- Annual need: 480. Each capacitor can has two on either end, one 151 mm above the other.
- Job: the lower ones stand the can on insulating posts at 397 mm centres; the upper ones serve ties and a cable. Barriers are held by both.
- Datum: middle of the can's end face, at the underside of the bracket. The end wall is 1.5 mm steel.
- Post: M10 screw, 27 mm out; at the can's rear it also clamps a 25 mm copper strap. The can must shift 5 mm either way along its length and 2 mm across, to set its lead under a roof bushing.
- Ties: two flat plates, each 44 mm wide, on M8 bolts at x = ±24 mm, 27 mm out. One place takes an M8 cable lug instead.
- Barrier stand-offs: M6, on side faces at x = ±52.5 mm, 15 mm out and 45 mm up.
- Load: a short circuit pushes the lead with 600 N, 909 mm above the post. 600 × 909/397 = 1370 N; with half the can's estimated 25 kg, 1.5 kN at the screw.
- Outdoor air, -25 to 40 C.

With the can shifted by its 5 mm, the screw's load stands 32 mm off the can, so the root sees 1500 × 32 = 48 000 N mm. A plain shelf, 105 × 3 mm, has a section modulus of 158 mm³ and would reach 305 MPa, beyond the roughly 210 MPa at which 304 yields. It would also bend the thin end wall.

I therefore fold up a gusset on each side, 86 mm high at the can. The two give 7400 mm³, or 6.5 MPa, and spread the load over the wall's height. They slope down to 20 mm at the outer edge, where the moment has gone.

The shelf between them is the weakest spot, as the screw stands midway across its 99 mm. To fold, it must yield along lines from the screw to the front edge and to both rear corners. If it merely rested on can and gussets, that would take 210 × 3²/4 × (99/32 + 2 × 52/49.5) = 2450 N, or about 2 kN once the slot has taken a sixth of it. So the shelf bears the 1.5 kN, but a short circuit may leave a slight set beside the slot.

The part is laser cut from 3 mm stainless 304 and bent twice. Its width of 105 mm leaves the shelf flat to 46.5 mm each side of the middle, and the tie plates reach 46.

A slot of 20 × 14 mm gives the M10 screw its 5 and 2 mm of travel. Holes of 9 mm serve the ties, and 6.6 mm the stand-offs.

CAD program (CadQuery, mm):

```python
"""Can bracket. A shelf with two gussets, welded to the can's end at y = 0."""

import cadquery as cq

SIDES = (-1, 1)
CLEAR = {6: 6.6, 8: 9, 10: 11, 12: 13.5, 16: 17.5}
CAN_D = 343
CAN_FIX = 397
BRACKET_W = 105
BRACKET_D = 52
BRACKET_H = 86
BRACKET_T = 3
BRACKET_HOLE = (CAN_FIX - CAN_D) / 2
BRACKET_SLOT_L, BRACKET_SLOT_W = 20, 14  # for the weldment's scatter, and to set the lead under its roof bushing
GUSSET_TOE, GUSSET_TOP, GUSSET_HOLE_Y, GUSSET_HOLE_Z = 20, 8, 15, 45
TIE_X = 24

# The folded sheet: bends have an inside radius of BRACKET_T
inside = (
    cq.Workplane("XY", origin=(0, -BRACKET_D, BRACKET_T))
    .box(BRACKET_W - 2 * BRACKET_T, BRACKET_D, BRACKET_H, centered=(True, False, False))
    .edges("|Y and <Z")
    .fillet(BRACKET_T)
)
part = (
    cq.Workplane("XY", origin=(0, -BRACKET_D, 0))
    .box(BRACKET_W, BRACKET_D, BRACKET_H, centered=(True, False, False))
    .edges("|Y and <Z")
    .fillet(2 * BRACKET_T)
    .cut(inside)
)

# The gussets' sloping edges
slope = (
    cq.Workplane("YZ")
    .polyline([(-BRACKET_D, GUSSET_TOE), (-GUSSET_TOP, BRACKET_H), (-BRACKET_D, BRACKET_H)])
    .close()
    .extrude(BRACKET_W, both=True)
)

# The slot and the tie holes in the shelf
slot = (
    cq.Workplane("XY", origin=(0, -BRACKET_HOLE, 0))
    .slot2D(BRACKET_SLOT_L, BRACKET_SLOT_W, 90)
    .extrude(BRACKET_T)
)
tie_holes = (
    cq.Workplane("XY")
    .pushPoints([(s * TIE_X, -BRACKET_HOLE) for s in SIDES])
    .circle(CLEAR[8] / 2)
    .extrude(BRACKET_T)
)

# One hole through both gussets
gusset_holes = (
    cq.Workplane("YZ")
    .center(-GUSSET_HOLE_Y, GUSSET_HOLE_Z)
    .circle(CLEAR[6] / 2)
    .extrude(BRACKET_W, both=True)
)

result = part.cut(slope).cut(slot).cut(tie_holes).cut(gusset_holes)
```
